Needed 200,000 times a year: the back half of a toy robot's turning head, meeting a front half at y=0 (neck axis x=y=0, floor z=0, y rearward, mm), a dome of 19.1 radius centred at z 56. The front brings 3.6 mm bosses ending at (±9.8, −6, 52), for 1.7 × 8 mm screws with 3.2 mm heads, and a visor whose top needs backing at its rear edge, y −7.4; the body's collar has an 8.2 mm hole from z 44.3 to 45.9, with a 30° wide stop behind and below it that must allow 20° each way. Inside go a 12 mm sounder disc, an infrared receiver 5 wide, 7 long and 2.8 high with its base at z 70 and its middle at y 0.8, a 7.2 mm wide crest window ending at y 7 with its underside at z 71, ear flanges 12.8 across at x ±15.2 to 16.3 (centred at y 0, z 56, their 11.4 mm caps standing out through the seam), and a 2.8 mm wire sleeve in the neck.

The neck is the awkward feature: it needs a flange below the collar and a shoulder above it. I mould half of it on each helmet shell, so the body closes round it and no separate neck piece is needed. A 70° notch in the flange works against the 30° stop and gives 20° each way.

The shell is ABS, 1.5 mm thick, pulled straight back. Screws run down 5.6 mm tubes to the front bosses, and a web braces each tube to the jaw. Four tabs reach 1.2 mm past the seam, inside the front shell, and keep the domes flush.

A shelf with two cheeks carries the receiver and the rear end of the crest window, so a push on the window goes into the shell. The sounder sits in a 12.2 mm ring behind three slots of 6 × 1.2 mm.

The model, in CadQuery:

```python
"""Helmet rear."""

import math
import cadquery as cq

WALL = 1.5  # shells
RIB = 1.1  # ribs, lugs and flanges
DRAFT = 0.7  # degrees
SEAT = 0.05  # gap on each side of a piece that lies still in another
PLAY = 0.2  # on the diameter of running fits
FAR = 50  # length of a cut that goes right through
CLEAR_D = 2
WELL_D = 3.6
TUBE_D = 5.6
TUBE_FLOOR = 1.2
HELMET_R, HELMET_Z = 19.1, 56  # the dome and the height of its centre
JAW_R, JAW_ANGLE, UNDER_SLOPE = 7.4, 10, 4  # below the dome it rounds in to a shallow cone
TRIM_PROUD, CREST_W = 0.45, 7.2  # visor rim and crest; the crest stands twice as proud on top
CREST_END_Z = 66  # where the crest ends behind
PANEL_LINE_Z, PANEL_LINE_W = 56.3, 0.4
WINDOW_Y = 7  # half the length of the crest window
EAR_D = 11.4
EAR_X = 21.1
EAR_FLANGE_D, EAR_FLANGE_X = 12.8, 15.2
WINDOW_LIP_Z = 71
VISOR_BACK_Y = -7.4
HELMET_SCREWS, HELMET_JOINT_Y = [(-9.8, 52), (9.8, 52)], -6
HELMET_TABS = (35, 60, 120, 145)  # degrees round the seam
RECEIVER = (5, 7, 2.8)
RECEIVER_AT = (0, 0.8, 70)
SOUNDER_D, SOUNDER_Y, SOUNDER_Z, SOUND_SLOT, SOUND_PITCH = 12, 14.6, 57, (6, 1.2), 2.6
NECK_D, NECK_BORE, NECK_SHOULDER_D, NECK_FLANGE_D, NECK_FLANGE_T, NECK_DRAFT = 8, 5.6, 10.4, 13, 1.5, 2.5
COLLAR_TOP, COLLAR_LOW = 45.9, 44.3
NECK_LOW = COLLAR_LOW - PLAY - NECK_FLANGE_T
NECK_SWING, NECK_STOP = 20, 15  # degrees each way to the stop, and half the stop's own angle
SLEEVE_D = 2.8
BACK_Y = 21


def toward(point, length, angle):
    return point[0] + length * math.cos(math.radians(angle)), point[1] + length * math.sin(math.radians(angle))


def tan(angle):
    return math.tan(math.radians(angle))


def rod(root, tip, d, draft=0.0):
    """A round post or core pin, d across at its tip and thicker toward its root by the draft."""
    root = cq.Vector(*root)
    way = cq.Vector(*tip) - root
    if draft:
        solid = cq.Solid.makeCone(d / 2 + way.Length * tan(draft), d / 2, way.Length, root, way)
    else:
        solid = cq.Solid.makeCylinder(d / 2, way.Length, root, way)
    return cq.Workplane(obj=solid)


def along_z(z0, z1, d, draft=0.0, x=0.0):
    return rod((x, 0, z0), (x, 0, z1), d, draft)


def block(xs, ys, zs, narrows=None, draft=DRAFT):
    """A block between two x, two y and two z; with a direction along y, it has that size at its root and narrows that way."""
    (x0, x1), (y0, y1), (z0, z1) = sorted(xs), sorted(ys), sorted(zs)
    if not narrows:
        return cq.Workplane("XY", origin=(x0, y0, z0)).box(x1 - x0, y1 - y0, z1 - z0, centered=False)
    root = ((x0 + x1) / 2, y0 if narrows[1] > 0 else y1, (z0 + z1) / 2)
    return cq.Workplane(cq.Plane(root, (1, 0, 0), narrows)).rect(x1 - x0, z1 - z0).extrude(y1 - y0, taper=draft)


def both(size):
    return -size, size


def ball(r, z=HELMET_Z):
    return cq.Workplane(cq.Plane((0, 0, z), (0, 0, -1), (1, 0, 0))).sphere(r)


def screw_well(x, z, joint_y):
    """Counterbore from the back and clearance hole of a case screw."""
    return [rod((x, BACK_Y, z), (x, joint_y + TUBE_FLOOR, z), WELL_D, DRAFT), rod((x, BACK_Y, z), (x, joint_y - 1, z), CLEAR_D)]


def helmet_form(grow=0.0, turn=180):
    """The front half of the helmet as one solid, or all of it."""
    jaw = toward((0, HELMET_Z), HELMET_R - JAW_R, -JAW_ANGLE)
    under = toward(jaw, JAW_R + grow, UNDER_SLOPE - 90)
    return (
        cq.Workplane("XZ")
        .moveTo(*under)
        .threePointArc(toward(jaw, JAW_R + grow, (UNDER_SLOPE - 90 - JAW_ANGLE) / 2), toward(jaw, JAW_R + grow, -JAW_ANGLE))
        .threePointArc(toward((0, HELMET_Z), HELMET_R + grow, (90 - JAW_ANGLE) / 2), (0, HELMET_Z + HELMET_R + grow))
        .lineTo(0, under[1] - under[0] * tan(UNDER_SLOPE))
        .close()
        .revolve(turn, (0, 0), (0, -1))
    )


def helmet_trim():
    """The raised crest."""
    return (
        cq.Workplane("XZ", origin=(0, 0, CREST_END_Z + 10))
        .rect(CREST_W, 20)
        .extrude(HELMET_R + 2)
        .edges("|Y")
        .fillet(1)
        .intersect(ball(HELMET_R + TRIM_PROUD, HELMET_Z + TRIM_PROUD))
        .faces("%SPHERE")
        .edges()
        .filter(lambda e: e.Center().y < -1)
        .fillet(0.35)
    )


def helmet_notches():
    """Openings in the seam: for the ears, for the crest window, and for the wires and their sleeve in the neck."""
    return [*(rod((side * EAR_FLANGE_X, 0, HELMET_Z), (side * EAR_X, 0, HELMET_Z), EAR_D + 2 * SEAT) for side in (-1, 1)),
            block(both(CREST_W / 2 + 3 * SEAT), (-WINDOW_Y - SEAT, 0), (WINDOW_LIP_Z - 1, 80), (0, -1, 0)),
            along_z(NECK_LOW - 1, COLLAR_TOP, NECK_BORE), along_z(COLLAR_TOP, COLLAR_TOP + 0.5, SLEEVE_D, 70), along_z(COLLAR_TOP, HELMET_Z, SLEEVE_D - 0.3)]


def helmet_half():
    """What the two helmet shells share, built as the front one."""
    # panel line from ear to ear
    panel_line = cq.Workplane("XZ").pushPoints([(HELMET_R, PANEL_LINE_Z)]).polygon(4, PANEL_LINE_W).revolve(360, (0, 0), (0, 1))
    # neck with its thrust shoulder and flange
    neck, flange, thrust, slope = NECK_D / 2, NECK_FLANGE_D / 2, NECK_SHOULDER_D / 2, tan(NECK_DRAFT)
    neck_post = (
        cq.Workplane("XZ")
        .polyline([
            (0, NECK_LOW - flange * slope), (flange, NECK_LOW), (flange, COLLAR_LOW - PLAY - (flange - neck) * slope), (neck, COLLAR_LOW - PLAY),
            (neck, COLLAR_TOP + SEAT), (thrust, COLLAR_TOP + SEAT + (thrust - neck) * slope), (thrust, COLLAR_TOP + 1), (0, COLLAR_TOP + 1),
        ])
        .close()
        .revolve(180, (0, 0), (0, -1))
    )
    half = helmet_form().cut(panel_line).union(helmet_trim()).union(neck_post).cut(helmet_form(-WALL, 360))
    for side in (-1, 1):  # a rib behind each ear's flange, and the flange's groove
        heights = (HELMET_Z - 2.5, HELMET_Z + 5.5)
        rib = block((side * (EAR_FLANGE_X - SEAT), side * (EAR_FLANGE_X - SEAT - RIB - 0.2)), (-HELMET_R, -EAR_D / 2 + 2.5), heights, (0, 1, 0), 0.55)
        half = half.union(rib.intersect(helmet_form(-WALL / 2)))
        half = half.cut(rod((side * (EAR_FLANGE_X - SEAT), 0, HELMET_Z), (side * (EAR_FLANGE_X + RIB + SEAT), 0, HELMET_Z), EAR_FLANGE_D + PLAY))
    for notch in helmet_notches():
        half = half.cut(notch)
    return half


inside = helmet_form(-WALL / 2, 360)
x, y, z = RECEIVER_AT
shell = helmet_half().mirror("XZ")

# the notch in the neck's flange ends on the body's stop
stop_notch = (
    cq.Workplane("XY", origin=(0, 0, COLLAR_LOW))
    .polyline([(0, 0), *(toward((0, 0), NECK_FLANGE_D, 90 + way * (NECK_SWING + NECK_STOP)) for way in (-1, 1))])
    .close()
    .extrude(-2 * NECK_FLANGE_T)
    .cut(along_z(COLLAR_LOW - 2 * NECK_FLANGE_T - 1, COLLAR_LOW + 1, NECK_D + 0.2))
)
shell = shell.cut(stop_notch)

for angle in HELMET_TABS:  # tabs that line the seam up
    tab = block((HELMET_R - WALL - RIB - 0.2, HELMET_R), (-1.2, 9), both(1.5), (0, -1, 0)).cut(block((HELMET_R - WALL - 3 * SEAT, FAR), (-2, 0.2), both(2)))
    shell = shell.union(tab.rotate((0, 0, 0), (0, 1, 0), -angle).translate((0, 0, HELMET_Z)).intersect(inside))

for side in (-1, 1):  # cheeks of the receiver's channel: they carry the crest window's rear end and back the visor's top
    across = side * (RECEIVER[0] / 2 - SEAT), side * (CREST_W / 2 + 0.7)
    shell = shell.union(block(across, (VISOR_BACK_Y + 2 * SEAT, HELMET_R), (z - RIB, WINDOW_LIP_Z + 0.1), (0, -1, 0), 0.55).intersect(inside))
shell = shell.union(block(both(RECEIVER[0] / 2 + 0.5), (y - RECEIVER[1] / 2, HELMET_R), (z - RIB - 0.3, z + 0.1), (0, -1, 0), 0.55).intersect(inside))  # its floor

shell = shell.union(rod((0, HELMET_R, SOUNDER_Z), (0, SOUNDER_Y - 1, SOUNDER_Z), SOUNDER_D + 2, DRAFT).intersect(inside))  # ring seat of the sounder
shell = shell.cut(rod((0, SOUNDER_Y - 2, SOUNDER_Z), (0, SOUNDER_Y, SOUNDER_Z), SOUNDER_D + PLAY))
shell = shell.cut(rod((0, SOUNDER_Y - 2, SOUNDER_Z), (0, HELMET_R, SOUNDER_Z), SOUNDER_D - 1.2).intersect(helmet_form(-WALL - SEAT, 360)))

# sound slots
shell = shell.cut(
    cq.Workplane("XZ", origin=(0, HELMET_R + 1, SOUNDER_Z))
    .rarray(1, SOUND_PITCH, 1, 3)
    .slot2D(*SOUND_SLOT)
    .extrude(HELMET_R + 1 - SOUNDER_Y)
)

for x, z in HELMET_SCREWS:
    shell = shell.union(rod((x, HELMET_R, z), (x, HELMET_JOINT_Y, z), TUBE_D, DRAFT).intersect(inside))
    shell = shell.union(block((x - 0.8, x + 0.8), (0.5, HELMET_R), (NECK_LOW, z), (0, -1, 0)).intersect(inside))  # web to the jaw
    for cutter in screw_well(x, z, HELMET_JOINT_Y):
        shell = shell.cut(cutter)

result = shell
```
